The rear of a robot's base is closed by a steel connector plate, and metal dust must stay out of the joint.

Datum: the plate's centre.
- Plate: 184 mm wide, 242 high, corners of 6 mm radius.
- Opening in the casting behind it: 148 × 204 mm, corners of 8 mm radius, its centre 1 mm below the datum.
- Eight M4 screws, at 84 mm to each side and at heights of −111, −37, 37 and 111 mm. Each has a washer, 9 mm across and 0.8 mm thick, between plate and casting, which sets the gap.
- The plate comes off for service, and the seal should go back on.
- Indoor use, painted surfaces, 200 a year.

The washers fix the gap at 0.8 mm, so the squeeze depends only on the sheet's thickness. Closed-cell silicone sponge 1 mm thick is pressed by 20 %, enough to close on painted faces, and the screws can't crush it further. Solid silicone won't do: it gives only where it can spread sideways, which a band so wide and thin hardly can, and eight M4 screws would not bring the plate down on the washers. Sponge of a medium grade needs about 0.1 MPa, which on 13 100 mm² is 1.3 kN, or some 160 N a screw.

As drawn, though, the seal isn't sure to keep dust out. Sponge this thin is commonly sold to about ±0.3 mm, and a sheet of 0.8 mm or less isn't pressed at all. GASKET must become 1.5 mm: sheet of 1.2 to 1.8 mm is then pressed by 33 to 56 %. At the thick end that may take 0.4 MPa, or 5.2 kN, some 660 N a screw, which an M4 gives easily. It isn't glued, so it can be used again.

The outline follows the plate. The inner edge is 150 × 206 mm, 1 mm back from the casting's opening on every side, so the rubber doesn't hang into it. That leaves a band 17 mm wide along the sides.

The screw holes are 9.1 mm, not 4, because the washers must lie inside them and bear on both the plate and the casting. About 3.5 mm of rubber remains outside each side hole and 4.5 mm inside it, so the seal runs unbroken round the screws. Laser cutting needs no die, which suits 200 a year.

The part in CadQuery (millimetres):

```python
"""Panel gasket.

The sizes are in the robot's coordinates: y across, z up from the floor. The sketch takes these as its x and y, so the plate's centre lies at (0, 141).
"""

import cadquery as cq

BOX_HALF = 100
GASKET, WASHER_D = 1, 9  # M4 washers in the gaskets' holes keep the gap, a squeeze of 20 %
DECK_Z = 250
PANEL_HALF, PANEL_Z = 92, (20, 262)  # connector plate
PANEL_OPENING = (BOX_HALF - 26, 38, DECK_Z - 8)  # half width, z from, z to
PANEL_SCREWS = [(y, z) for y in (-84, 84) for z in (30, 104, 178, 252)]

half, z0, z1 = PANEL_OPENING
opening = (
    cq.Workplane("XY", origin=(0, (z0 + z1) / 2, 0))
    .rect(2 * half + 2, z1 - z0 + 2)
    .extrude(GASKET)
    .edges("|Z")
    .fillet(9)
)
holes = cq.Workplane("XY").pushPoints(PANEL_SCREWS).circle(WASHER_D / 2 + 0.05).extrude(GASKET)
gasket = (
    cq.Workplane("XY", origin=(0, sum(PANEL_Z) / 2, 0))
    .rect(2 * PANEL_HALF, PANEL_Z[1] - PANEL_Z[0])
    .extrude(GASKET)
    .edges("|Z")
    .fillet(6)
    .cut(opening)
    .cut(holes)
)

result = gasket
```
